At each steered wheel of an electric carrier, four 9 mm leads and one 4 mm lead come up through the hollow steering axis and lie in a loose coil above it. Something has to hold the coil upright and off its neighbours while the wheel steers ±120°. 100 a year.

Heights are from the flat top of the steering housing, radii from the axis. The leads come out of a turning sleeve with a 60 mm bore, whose end is at height 12. Round it, an angle sensor reaches height 13 and radius 68.5 on one side. The thick leads' centres lie at radius 52, and move to 45 or 61; the thin one runs 4 mm outside them. The coil begins at about height 53. On the sensor's side stands a motor, its face 72.5 mm from the axis. The topmost thick lead passes it with its centre at height 137. The thick leads leave the coil a quarter turn away from the motor, at heights 137 to 169. The housing's top is free for fixings from radius 52 to about 100 elsewhere.

It must not cut the leads. There may be grease and damp.

At their widest the thick leads reach 61 + 4.5 = 65.5 mm, and the motor starts at 72.5. Between them fits a round wall with a 67 mm inner radius, 2 mm thick: 1.5 mm clear of these leads and 3.5 mm clear of the motor. The thin lead may touch it. It ends at height 128, and the leads leave over its rim. Beside the motor that is too low: the topmost thick lead's underside is there at 137 - 4.5 = 132.5 mm, 4.5 mm above such a rim, which wouldn't keep it off the motor. So over the 60° that face the motor a higher wall rises to height 150, 8.5 mm above this lead's upper side. It is 2 mm thick too, and stands 0.5 mm further out: 2 mm clear of the thick leads and 3 mm clear of the motor. Its top and its ends are rounded. The leads leave to the side of it, over the low rim.

Below, the wall runs in at 45° to a neck at height 14, of 29 mm radius with its edge rounded. The cone passes over the sensor and stops 2 mm above the turning sleeve. The leads fan out along it into the coil. The rim and the neck's edge are rounded, so they don't cut.

Three feet, 16 mm wide and 5 mm thick, stand at 20°, 90° and 160°, all on the side away from motor and sensor. Each takes an M4 screw at radius 77.

Cone, thin wall and feet in one piece would need a costly mould for 100 a year. I have it sintered in PA12, which stands grease.

The part in build123d (millimetres):

```python
"""Lead cup. Carries the coil of the wheel leads, and keeps it upright and off the servo while it winds and unwinds."""

import math
from build123d import *

CLEAR = {3: 3.4, 4: 4.5, 5: 5.5, 6: 6.6, 8: 9, 10: 11, 12: 13.5, 16: 17.5}  # ISO 273, medium
CUP_R, CUP_NECK, CUP_WALL, CUP_Z, CUP_H = 67, 28, 2, 14, 128  # the cup that they lie in, from the housing's top
CUP_GUARD_Z, CUP_GUARD_TOP, CUP_GUARD_ANGLE, CUP_GUARD_OUT = 120, 150, 60, 0.5  # higher wall beside the servo; it stands so much further out
CUP_FEET, CUP_SCREW_R, CUP_FOOT_W, CUP_FOOT_T = (20, 90, 160), 77, 16, 5


def circle_points(d, count, start=0):
    return [(d / 2 * math.cos(a), d / 2 * math.sin(a)) for a in (math.radians(start + 360 * k / count) for k in range(count))]


def turned(*points):
    """Half section (radius, z) of a round piece, for revolve about z."""
    return Plane.XZ * Face(Wire.make_polygon(points))


def drill(plane, points, d, depth=None):
    """Holes in the piece being built: right through, or to depth on both sides of the plane."""
    with Locations(plane):
        with Locations(*points):
            Hole(d / 2, depth)


CUP_SCREWS = [point for angle in CUP_FEET for point in circle_points(2 * CUP_SCREW_R, 1, angle)]

r, cone, reach = CUP_R + CUP_WALL, CUP_Z + CUP_R - CUP_NECK, CUP_SCREW_R + 6
foot = turned((r - 12, 0), (reach, 0), (reach, CUP_FOOT_T), (r, CUP_FOOT_T), (r, cone), (r - 12, cone - 12))
with BuildPart() as guard:  # keeps the topmost lead off the servo; it starts inside the cup's wall
    with BuildSketch(Plane.XY.offset(CUP_GUARD_Z)):
        SlotArc(CenterArc((0, 0), CUP_R + CUP_WALL / 2 + CUP_GUARD_OUT, 270 - CUP_GUARD_ANGLE / 2, CUP_GUARD_ANGLE), CUP_WALL)
    extrude(amount=CUP_GUARD_TOP - CUP_GUARD_Z)
    fillet(guard.edges().group_by(Axis.Z)[-1], 0.4 * CUP_WALL)
with BuildPart() as cup:
    with BuildSketch(Plane.XZ) as section:
        Polygon((CUP_NECK, CUP_Z), (CUP_NECK + 2 * CUP_WALL, CUP_Z), (r, cone - CUP_WALL), (r, CUP_H), (CUP_R, CUP_H), (CUP_R, cone), align=None)
        fillet(section.vertices().group_by(Axis.Y)[-1] + section.vertices().group_by(Axis.X)[0], 0.4 * CUP_WALL)
    revolve()
    for angle in CUP_FEET:
        extrude(Rot(0, 0, angle) * Pos(-1, 0) * foot, amount=CUP_FOOT_W / 2, both=True)
    add(guard.part)
    drill(Plane.XY, CUP_SCREWS, CLEAR[4])

result = cup.part
```
